Design the fixed body of a quarter-turn door lock, 4,000 a year. Depths run inward from the underside of its head, which sits on a 0.4 mm compressed seal on a 2 mm steel door.

- Door hole: 19.4 diameter with two flats 16.4 apart. A thin M19 x 1 nut, 4 thick, holds from inside.
- A driver turns in it. Its rim is 13.8 in diameter and rests on a shoulder at 9 deep; an O-ring of 1.5 cord on an 11.6 seat, at 6.8 deep, must seal against the bore.
- Below the rim the driver's neck is 9.8. A locking tongue is clamped to it at 18.65 deep.
- A lug on the driver, 60 degrees wide, 4 deep and reaching 6.7 from the axis, must be stopped after 90 degrees of turn, under 1.5 N m. Seen from the front, the flats stand left and right; with the door locked, the lug's middle is 45 degrees anticlockwise from the middle of the right-hand flat, and it turns anticlockwise to unlock.
- The key enters from the front.
- Splash and dust outside.

Thread, flats, stepped bore and a sector-shaped stop in one small body suit zinc die casting, which forms them all without machining. The mould parts through the flats, with a slide for each bore. Chrome covers the visible head.

The head is 22.5 mm across and hides the hole. The body has flats 16 apart, so the door takes the key's torque and the nut only clamps. It ends at 18.5, which leaves the driver 0.15 mm of end play before the tongue touches.

The bore is 14 at the shoulder and opens by 1.5 degrees towards the front. At the O-ring it is still only 14.1, which squeezes the cord by about a sixth. The neck hole is 10.

A recess of 150 degrees in the shoulder gives the 60 degree lug its 90 degrees. At about 5.8 mm radius, 1.5 N m presses the lug with 260 N. The cost of flats and a wide bore is a wall of only about 0.7 mm beside the flats just under the head.

The model, in build123d:

```python
"""Lock housing. M19 x 1 with two flats; a recess in its shoulder limits the driver to a quarter turn. z = 0 is the underside of the head, and z runs outward, so depths are negative."""

from math import radians, tan
from build123d import *

CUT = Mode.SUBTRACT
LOCK_HEAD, LOCK_CROWN, LOCK_MOUTH, LOCK_PROUD, LOCK_RIM = 22.5, 18, 15, 4.5, 1
LOCK_THREAD, LOCK_FLATS, LOCK_LENGTH = 19, 16, 18.5
LOCK_BORE, LOCK_NECK, LOCK_SHOULDER, LOCK_WAIST, LOCK_R = 14, 10, -9, -15, 0.4
LOCK_DRAFT = 1.5
LOCK_TURN, LUG_ANGLE, LUG_HEIGHT = 90, 60, 4
RING_Z = -6.8
RING_GROOVE = 2


def rectangle(width, height, radius=0):
    with BuildSketch() as shape:
        RectangleRounded(width, height, radius) if radius else Rectangle(width, height)
    return shape.sketch


def outline(*points):
    with BuildSketch() as shape:
        Polygon(*points, align=None)
    return shape.sketch


def sector(radius, start, angle, corner=0.6):
    with BuildSketch() as shape:
        with BuildLine():
            arc = CenterArc((0, 0), radius, start, angle)
            Polyline(arc @ 1, (0, 0), arc @ 0)
        make_face()
        fillet(shape.vertices(), corner)
    return shape.sketch


def prism(sketch, start, end, at=((0, 0),), draft=0, mode=Mode.ADD, blend=0):
    """Extrudes a sketch from one level to another at each place, narrowing by the draft as it goes; blend rounds its far end."""
    solid = extrude(sketch, abs(end - start), dir=(0, 0, 1), taper=draft, mode=Mode.PRIVATE).solid()
    if blend:
        solid = solid.fillet(blend, solid.edges().group_by(Axis.Z)[-1])
    with Locations(*[(x, y, start) for x, y in at]):
        add(solid if end > start else solid.mirror(Plane.XY), mode=mode)


def new_edges_at(level):
    return edges(Select.LAST).filter_by_position(Axis.Z, level - 0.01, level + 0.01)


def turned(*points, mode=Mode.ADD):
    revolve(Plane.XZ * outline(*points), Axis.Z, mode=mode)


head, body, bore, neck = LOCK_HEAD / 2, LOCK_THREAD / 2, LOCK_BORE / 2, LOCK_NECK / 2
mouth, over_ring = (LOCK_MOUTH / 2, LOCK_PROUD), RING_Z + RING_GROOVE
with BuildPart() as housing:
    turned((neck, LOCK_RIM), (body, LOCK_RIM), (body, 0.12 - LOCK_LENGTH), (neck, -LOCK_LENGTH))
    prism(rectangle(LOCK_FLATS, LOCK_HEAD), LOCK_RIM, -LOCK_LENGTH, mode=Mode.INTERSECT)
    turned((neck, 0), (LOCK_FLATS / 2 - 0.2, 0), (head, 0.1), (head, LOCK_RIM), (LOCK_CROWN / 2, LOCK_PROUD - 0.2), mouth, (neck, LOCK_PROUD))
    turned((0, LOCK_PROUD), mouth, (bore + (over_ring - LOCK_SHOULDER) * tan(radians(LOCK_DRAFT)), over_ring), (bore, LOCK_SHOULDER),
           (neck + 0.15, LOCK_SHOULDER), (neck, LOCK_WAIST), (neck + 0.25, -LOCK_LENGTH), (0, -LOCK_LENGTH), mode=CUT)
    fillet(new_edges_at(LOCK_SHOULDER), LOCK_R)
    prism(sector(bore - 0.1, 45 - LUG_ANGLE / 2, LOCK_TURN + LUG_ANGLE), LOCK_SHOULDER + LOCK_R, LOCK_SHOULDER - LUG_HEIGHT - LOCK_R, draft=2, mode=CUT, blend=LOCK_R)

result = housing.part
```
